- Closes an actuator's belt housing and carries the customer's rear mounting.
- Datum: the joint with the housing, on the screw's axis; distances run rearward.
- Housing: outline 35 × 67.5 mm, from 17.5 mm below the axis to 50 mm above. Four M3 threads, 6.5 mm deep, are at ±14.3 mm, heights 0 and 33 mm.
- Customer side: four M4 threads, 7 mm deep, on a 25.5 mm square round the axis, in a flat face at most 10 mm behind the datum.
- Inside, a bearing support reaches 3.5 mm. Screw heads on the same 25.5 mm square end at −5.7 mm.
- Load: 100 N push and pull through the M4 threads.
- IP40 against dust; dry room, 5 to 40 °C.
- Volume: 4,000 a year.

The plate is a shallow shell with bosses, wanted by the thousand, so it is die-cast, milled on its joint and mounting faces, and painted.

It is 6 mm thick without its posts. The inside is hollowed 4 mm deep, which clears the bearing support by 0.5 mm and leaves a 1.5 mm skin.

The M4 threads need more depth than the plate has. With the drill's run and point they reach about 10 mm from the rear face. Posts 6.4 mm in diameter therefore extend 5.2 mm into the housing. They leave about 1 mm of metal under each hole, so the holes stay blind against dust, and they stop 0.5 mm short of the screw heads.

The customer's 100 N acts level with the lower two M3 screws, about 50 N on each. All four sit in notches open at the plate's edges, with 2.5 mm of metal under their heads. Raised pads, 0.5 mm proud, limit the milling to the mounting face.

The model, in CadQuery:

```python
"""Rear plate."""

import math
import cadquery as cq

AXIS_H, CENTRES = 18, 33
PITCH = {2.5: 0.45, 3: 0.5, 4: 0.7, 5: 0.8}  # ISO metric coarse
LEAD_IN = 0.3
DRILL_POINT = 118
HOLE_SQUARE = 25.5
MOUNT = 4
END_TAP = 7
BOLT_CLEAR = 3.4
CASE_W, CASE_H, CASE_LIFT, CASE_R = 35, 67.5, 0.5, 2.8
CASE_V = CASE_LIFT + CASE_H / 2 - AXIS_H
JOINT_X = 184.5
PLATE_BACK_X = 190
REAR_X = 190.5
OUT_DRAFT, IN_DRAFT, RIM, CAST_R = 1.5, 3, 1.3, 0.8
PLATE_BOLT_U = 14.3
BOLT_SEAT_X, BOLT_NOTCH_W = 187, 6.2
PLATE_WALL, MOUNT_BOSS_R, MOUNT_POST_R, MOUNT_POST_L, MOUNT_CORE_D = 1.5, 3.5, 3.2, 5.2, 2.8
REAR_PAD_W, REAR_PAD_GAP, REAR_PAD_HOLE, REAR_DISC_D = 32, 9, 24, 15


def tan(degrees):
    return math.tan(math.radians(degrees))


def square(side, v=0):
    return [(su * side / 2, v + sv * side / 2) for su in (-1, 1) for sv in (-1, 1)]


PLATE_BOLTS = [(side * PLATE_BOLT_U, v) for v in (0, CENTRES) for side in (-1, 1)]


def drill_depth(d, depth):
    """How deep the full diameter of the tap drill goes under a thread of that depth."""
    return depth + 3 * PITCH[d]


def tapped_hole(d, depth):
    """A tapped hole from z = 0 downward, with the drill and its point under it."""
    drill, drilled = d - PITCH[d], drill_depth(d, depth)
    outline = [
        (0, 0),
        (d / 2, 0),
        (d / 2, -depth),
        (drill / 2, -depth),
        (drill / 2, -drilled),
        (0, -drilled - drill / 2 / tan(DRILL_POINT / 2)),
    ]
    return cq.Workplane("XZ").polyline(outline).close().revolve(360, (0, 0), (0, 1))


def from_joint(x):
    return x - JOINT_X


def case_outline(inset=0):
    outline = (
        cq.Sketch()
        .rect(CASE_W - 2 * inset, CASE_H - 2 * inset)
        .vertices()
        .fillet(CASE_R - inset / 2)
    )
    return cq.Workplane("XY", origin=(0, CASE_V, 0)).placeSketch(outline)


def belt_room(depth, bosses):
    """What the die's core leaves empty, from the joint face to depth; each boss (u, v, radius) is tied to the side wall."""
    room = case_outline(RIM).extrude(depth, taper=IN_DRAFT)
    for u, v, r in bosses:
        boss = (
            cq.Workplane("XY")
            .pushPoints([(u + math.copysign(r, u), v)])
            .slot2D(4 * r, 2 * r)
            .extrude(depth, taper=-IN_DRAFT)
        )
        room = room.cut(boss)
    return room.faces(">Z").edges().fillet(CAST_R)


def plate_room():
    bosses = [(u, v, BOLT_NOTCH_W / 2 + RIM) for u, v in PLATE_BOLTS] + [(u, v, MOUNT_BOSS_R) for u, v in square(HOLE_SQUARE)]
    return belt_room(from_joint(PLATE_BACK_X) - PLATE_WALL, bosses)


def plate_casting():
    """The rear plate as it leaves the die."""
    back, rear, bolt_seat = (from_joint(x) for x in (PLATE_BACK_X, REAR_X, BOLT_SEAT_X))
    plate = case_outline().extrude(back, taper=OUT_DRAFT).faces(">Z").edges().fillet(CAST_R)

    # the face that a clevis or flange bolts to
    pads = (
        cq.Sketch()
        .rect(REAR_PAD_W, REAR_PAD_W)
        .vertices()
        .fillet(CASE_R)
        .reset()
        .circle(REAR_PAD_HOLE / 2, mode="s")
        .rect(CASE_W, REAR_PAD_GAP, mode="s")
        .reset()
        .vertices(cq.selectors.BoxSelector((-CASE_W, -REAR_PAD_GAP, -1), (CASE_W, REAR_PAD_GAP, 1)))
        .fillet(1.5)
    )
    plate = plate.union(cq.Workplane("XY", origin=(0, 0, back)).placeSketch(pads).extrude(rear - back))
    disc = cq.Solid.makeCone(REAR_DISC_D / 2, REAR_DISC_D / 2 - LEAD_IN, LEAD_IN, cq.Vector(0, CENTRES, back))
    plate = plate.union(cq.Workplane(obj=disc))

    notches = (
        cq.Workplane("XY", origin=(0, 0, bolt_seat))
        .pushPoints([(u + math.copysign(BOLT_NOTCH_W / 2, u), v) for u, v in PLATE_BOLTS])
        .slot2D(2 * BOLT_NOTCH_W, BOLT_NOTCH_W)
        .extrude(rear - bolt_seat, taper=-IN_DRAFT)
    )
    plate = plate.cut(notches).cut(plate_room())

    # posts reach into the housing, so that the mounting holes stay blind
    posts = (
        cq.Workplane("XY")
        .pushPoints(square(HOLE_SQUARE))
        .circle(MOUNT_POST_R)
        .extrude(-MOUNT_POST_L, taper=IN_DRAFT)
    )
    plate = plate.union(posts).faces("<Z").edges().fillet(CAST_R)

    # cored for the tap drill
    cores = (
        cq.Workplane("XY", origin=(0, 0, rear))
        .pushPoints(square(HOLE_SQUARE))
        .circle(MOUNT_CORE_D / 2)
        .extrude(-drill_depth(MOUNT, END_TAP), taper=OUT_DRAFT)
    )
    return plate.cut(cores)


plate = (
    plate_casting()
    .copyWorkplane(cq.Workplane("XY", origin=(0, 0, from_joint(REAR_X))))
    .pushPoints(PLATE_BOLTS)
    .hole(BOLT_CLEAR)
)
for u, v in square(HOLE_SQUARE):
    plate = plate.cut(tapped_hole(MOUNT, END_TAP).translate((u, v, from_joint(REAR_X))))

result = plate
```
